A spray pipe hangs from two of these under a greenhouse trolley, and its height is reset by hand. We need 600 a year, one pattern for both sides.

Datum is the lower end, where a 3 mm foot is welded on; the pipe's axis is 15.5 mm below. Square U-bolts for 25 mm tube grip it. The upper pair, 86 mm apart, has its top one anywhere from 848 to 1,057 mm. A lower one sits 558 mm below that. Something must stop the member from slipping out downward. A push-button station fixes to one face with two M4 screws, 70 mm apart, centred at 220 mm; its threads are in the station. Weight is 9 kg each. A snag pushes the pipe end with 245 N.

The U-bolts call for 25 mm square tube; the snag sets its 3 mm wall in 304, as the last paragraph shows. The top clamp can stand at 1,057 mm, so an M6 stop bolt goes through at 1,065 mm, in a 6.6 mm hole, and the tube ends at 1,075 mm. The bolt lands on the clamp before the post can drop out.

The station's screws enter from inside the tube. The near wall has 4.5 mm holes at 185 and 255 mm, and the opposite wall has 9 mm holes for the screwdriver. Both posts are drilled alike, so one jig serves.

The weak case is a snag at the lowest setting: 245 N x 986 mm = 242 N m, if the lower clamp gives no help. In a 1.5 mm wall that is about 250 MPa, which passes the 210 MPa yield of plain 304 by about a fifth, and the post would bend. The 3 mm wall, with 6 mm outer corners, brings it down to about 165 MPa, a fifth under yield. It adds 0.9 kg to each post, which the clamps carry too, and the plug for the top must be the size for a 3 mm wall.

CAD program (build123d, mm):

```python
"""Post, drawn about its middle: the lower end, the brief's datum, lies at z = -537.5. STATION_Z, BOOM_Z and POST_Z are heights above the floor."""

from build123d import *

SIDES = (-1, 1)
RIGHT = (1, 0, 0)
BACK = (0, 1, 0)
UP = (0, 0, 1)
CUT = Mode.SUBTRACT
CLEAR = {3: 3.2, 4: 4.5, 5: 5.5, 6: 6.6, 8: 9, 10: 11, 12: 12.5}
TUBE, TUBE_WALL, TUBE_R = 25, 3, 6  # a 1.5 mm wall would yield in a snag
PLATE_T = 3
POST_L = 1075
POST_STOP = 10  # the stop bolt lies this far under the post's top
STATION_Z = 1485.5
STATION_SCREW = 35
DRIVER_HOLE = 9
BOOM_Z = 1250
PIPE_D = 25
POST_Z = BOOM_Z + PIPE_D / 2 + PLATE_T + POST_L / 2


def at(point, z=UP, x=None):
    """A place whose z axis, and x axis if given, point the ways named."""
    return Location(Plane(origin=point, z_dir=z, x_dir=x or (BACK if abs(tuple(z)[0]) > 0.99 else Vector(RIGHT) - Vector(z).normalized() * Vector(z).normalized().X)))


def rod(start, way, length, d, mode=Mode.ADD):
    """A round boss or bore."""
    with Locations(at(start, way)):
        Cylinder(d / 2, length, align=(Align.CENTER, Align.CENTER, Align.MIN), mode=mode)


def slab(w, h, r, z0, z1, centre=(0, 0), mode=Mode.ADD):
    """A pad or pocket along z with round corners."""
    with BuildSketch(Plane.XY.offset(z0)) as outline:
        with Locations(centre):
            RectangleRounded(w, h, r)
    extrude(outline.sketch, z1 - z0, mode=mode)


def box_tube(w, h, length):
    """Rectangular tube along z, about its middle."""
    slab(w, h, TUBE_R, -length / 2, length / 2)
    slab(w - 2 * TUBE_WALL, h - 2 * TUBE_WALL, TUBE_R - TUBE_WALL, -length / 2, length / 2, mode=CUT)


def drilled(holes):
    """Holes as (mouth, way, depth, diameter)."""
    for hole in holes:
        rod(*hole, CUT)


def tube_piece(w, h, length, holes=()):
    with BuildPart() as part:
        box_tube(w, h, length)
        drilled(holes)
    return part.part


POST = (TUBE, TUBE, POST_L, [((0, wall * TUBE / 2, STATION_Z + s * STATION_SCREW - POST_Z), (0, -wall, 0), 2 * TUBE_WALL, d)
                             for s in SIDES for wall, d in ((1, CLEAR[4]), (-1, DRIVER_HOLE))]
        + [((-TUBE / 2, 0, POST_L / 2 - POST_STOP), RIGHT, TUBE, CLEAR[6])])

result = tube_piece(*POST)
```
